We need the shut-off ball for a quarter-turn water valve, 300,000 a year. Take its centre as the datum.

Two PTFE seats, dished to a 7 mm radius, hold it from both ends of the pipe and touch it between 4.1 and 4.9 mm from the pipe's axis. From above comes the stem's tongue, 2.5 mm thick and 7.6 mm long, its lower end 5.5 mm above the centre. It lies across the pipe when open and along it when shut, and turns the ball with up to 1.1 N m.

Open, the passage must be at least 6.5 mm; shut, nothing may cross the seats, even if the ball lags by 4°. Pressure of 8.6 bar should be able to push the shut ball onto its downstream seat. It will sit still for years in water at up to 70 °C and must then turn without tearing the PTFE.

The seats fix a 14 mm sphere. I bore it 7 mm, which leaves the lips of the hole about 12° clear of the sealing band when shut, so a 4° lag is harmless. The ends are cut flat, 11.8 mm apart, and their edges rounded to R0.5, because these lips sweep over the PTFE at every turn.

The slot is 2.6 mm wide and open at both ends. When shut it lies along the pipe, so the ball can slide on the tongue towards the downstream seat. Its floor is 5.1 mm above the centre: 0.4 mm below the tongue and 0.2 mm outside the sealing band.

CW617N bar turns quickly; the whole sphere is cut in one chucking, then bored and slotted. Polishing and 5 µm of chrome give the seats a hard, smooth surface.

CAD program (CadQuery, mm):

```python
"""Ball."""

import cadquery as cq

WATERWAY = 7
BALL_D, BALL_LENGTH, BALL_LIP_R = 14, 11.8, 0.5  # rounded lips pass over the seats
SLOT_W, SLOT_Z = 2.6, 5.1  # the floor stays outside the seats' sealing band, which ends at 4.9
ON_END = (True, True, False)

ball = (
    cq.Workplane("YZ")
    .sphere(BALL_D / 2)
    .intersect(cq.Workplane("XY").box(BALL_LENGTH, 2 * BALL_D, 2 * BALL_D))
    .faces("%PLANE")
    .edges()
    .fillet(BALL_LIP_R)
)
waterway = cq.Workplane("YZ").circle(WATERWAY / 2).extrude(BALL_D / 2, both=True)
slot = cq.Workplane("XY", origin=(0, 0, SLOT_Z)).box(SLOT_W, BALL_D, BALL_D, centered=ON_END)

result = ball.cut(waterway).cut(slot)
```
